An air cylinder's rod end is pinned in a fork, and must stay in the middle while it swings. One of these parts fills the gap on each side of its ball.

- The fork is 29 mm wide inside; the pin is an M16 bolt.
- The ball is 21 mm wide, with a flat face 19.4 mm across.
- The eye round the ball is 38 mm across and 15 mm thick, and tilts up to 11°. It must not touch the part.
- The cylinder pushes with 1,178 N along its own axis.
- The bolt clamps fork, parts and ball together with at most 10 kN.
- Dry, no grease. Four a year.

(29 − 21) / 2 gives a length of 4 mm, and a 16.5 mm bore clears the bolt. What remains is the outside. Toward the fork it is 24 mm, for a broad seat on the bracket. Toward the ball a 2 mm chamfer brings it down to 20 mm, just over the ball's flat, which leaves the tilting eye more room.

At 11° the side force is 1,178 × sin 11° = 225 N. On the 81 mm² where ball and ring meet, that and the 10 kN clamp make about 126 MPa, which plain steel takes. Free-cutting bar is chosen because the ring is a short turning job: face, turn the outside to 24 mm, drill, chamfer and part off from 25 mm bar. The fork end has only a 0.3 mm edge break.

The model, in CadQuery:

```python
"""Eye spacer."""

import cadquery as cq

CLEAR = {3: 3.4, 4: 4.5, 6: 6.6, 8: 9, 10: 11, 14: 14.5, 16: 16.5}  # clearance hole for each thread
FORK = 29
END_16_WIDE = 21
EYE_SPACER = (24, CLEAR[16], (FORK - END_16_WIDE) / 2, 2)


def ring(outside, inside, length, nose=0):
    """With a nose it is a rod end's spacer, chamfered on top to leave the eye room to tilt."""
    part = cq.Workplane("XY").circle(outside / 2).extrude(length)
    if nose:
        part = part.faces(">Z").edges().chamfer(nose)
        part = part.faces("<Z").edges().chamfer(SPACER_EDGE)
    return part.cut(cq.Workplane("XY").circle(inside / 2).extrude(length))


SPACER_EDGE = 0.3

result = ring(*EYE_SPACER)
```
